- Behind a switch box's door, this piece carries a pivoted catch. While the switch is ON, a hook in the box blocks the catch; an electrician can turn it clear with a screwdriver.
- Datum: the catch's axis, at the door's front face; x right, y back, z up, in mm.
- Door: 1.5 thick, with 3.2 mm rivets at (-20.5, 32), (30, 32), (-20.5, 0).
- Catch: its front face turns at y 20.2, on a 7 mm pin whose 9 mm head fills y 0.5 to 17.
- Two 4 mm pins point back: a stop at (1.3, -14.9) and a spring anchor at (11, -30), pulled with 12 N.
- The hook sweeps x 21 to 24, y 2 to 18, up to z 1.
- A 160 N pull at the door's edge, 441 from the hinge, puts 160 x 441/257 = 275 N on the catch, rearward at (22.5, -2.5).
- Dry room; 2,000 a year.

The catch has to turn about 20 mm behind the door, with the hook passing in front of its tongue. One strip makes that step: a plate riveted to the door, a shelf running back at z 17, and a tab hanging down behind.

The tab's front face lies at y 17, where the pin's head seats, and its rear face at y 20, 0.2 mm from the catch. It ends at x 17, which leaves 4 mm to the hook, and reaches 7 mm below the spring anchor.

The piece is 3 mm S355 steel, laser-cut, bent, drilled and zinc plated. At the 27 mm neck where the tab leaves the riveted plate, bending gives 275 x 26.5/(27 x 3²/6) = 180 MPa. The load stands 19 mm off the neck's middle, and that twist adds 69 MPa of shear: together 216 MPa, 61% of the yield.

It is weakest in the 18 mm high bar of plate between neck and leg. The third rivet takes 275 x 34.5/32 = 296 N, which twists this bar with about 9.5 N m: 9500/(0.3 x 18 x 3²) = 195 MPa of shear, equal to 338 MPa in tension. That holds, but only 5% below the yield of 355 MPa. Before the piece is made, raise the plate's top edge from z 42 to z 52: the bar then sees about 215 MPa, and the leg becomes the weakest place with 296 x 24/(19 x 3²/6) = 249 MPa, 70% of the yield.

The plate has a leg down to the third rivet, so the rivets spread over 50 x 32 mm and resist the twist of the off-centre load. A 4 mm gap between leg and tab lets the tab bend freely.

CAD program (CadQuery, mm):

```python
"""Catch bracket. Its origin is on the catch's axis, in the door's front face."""

from math import cos, radians, sin
import cadquery as cq


def polar(r, angle, about=(0, 0)):
    return about[0] + r * cos(radians(angle)), about[1] + r * sin(radians(angle))


SKIN = 1.5
LEVER_T = 3
PIN_D = 4
PLAY = 0.2
DOOR_Z = 20
DOOR_RIVETS = [(49.5, DOOR_Z + 289), (100, DOOR_Z + 289), (49.5, DOOR_Z + 257)]
DEFEAT_X = 70
DEFEAT_Z = DOOR_Z + 257
RETURN_SPAN = 30
TONGUE_Y = 17
DEFEAT_SHANK = 7
CATCH_Y, CATCH_STOP, CATCH_PIN = TONGUE_Y + LEVER_T + PLAY, (15, 275), (11, 0)
CATCH_FIXED = [(CATCH_PIN[0], -RETURN_SPAN), polar(*CATCH_STOP)]  # spring anchor, stop

rivets = [(x - DEFEAT_X, z - DEFEAT_Z) for x, z in DOOR_RIVETS]

plate = (
    cq.Workplane("XZ", origin=(0, SKIN, 0))
    .polyline([(-33, -7), (-14, -7), (-14, 24), (37, 24), (37, 42), (-33, 42)])
    .close()
    .extrude(-LEVER_T)
    .edges("|Y")
    .fillet(2)
)

# The section of the bent strip, with its inner and outer bend radii
y0, y1 = SKIN, TONGUE_Y
z0, z1 = 17 - LEVER_T / 2, 17 + LEVER_T / 2
r_in, r_out = LEVER_T, 2 * LEVER_T
strip = (
    cq.Workplane("YZ", origin=(-10, 0, 0))
    .moveTo(y0, 30)
    .lineTo(y0, z0 + r_out)
    .tangentArcPoint((r_out, -r_out))
    .lineTo(y1 - r_in, z0)
    .tangentArcPoint((r_in, -r_in))
    .lineTo(y1, -RETURN_SPAN - 7)
    .lineTo(y1 + LEVER_T, -RETURN_SPAN - 7)
    .lineTo(y1 + LEVER_T, z1 - r_out)
    .tangentArcPoint((-r_out, r_out))
    .lineTo(y0 + LEVER_T + r_in, z1)
    .tangentArcPoint((-r_in, r_in))
    .lineTo(y0 + LEVER_T, 30)
    .close()
    .extrude(27)
)

holes = (
    cq.Workplane("XZ")
    .pushPoints(rivets)
    .circle(3.3 / 2)
    .pushPoints([(0, 0)])
    .circle((DEFEAT_SHANK + PLAY) / 2)
    .pushPoints(CATCH_FIXED)
    .circle(PIN_D / 2)
    .extrude(-CATCH_Y)
)

result = plate.union(strip).cut(holes)
```
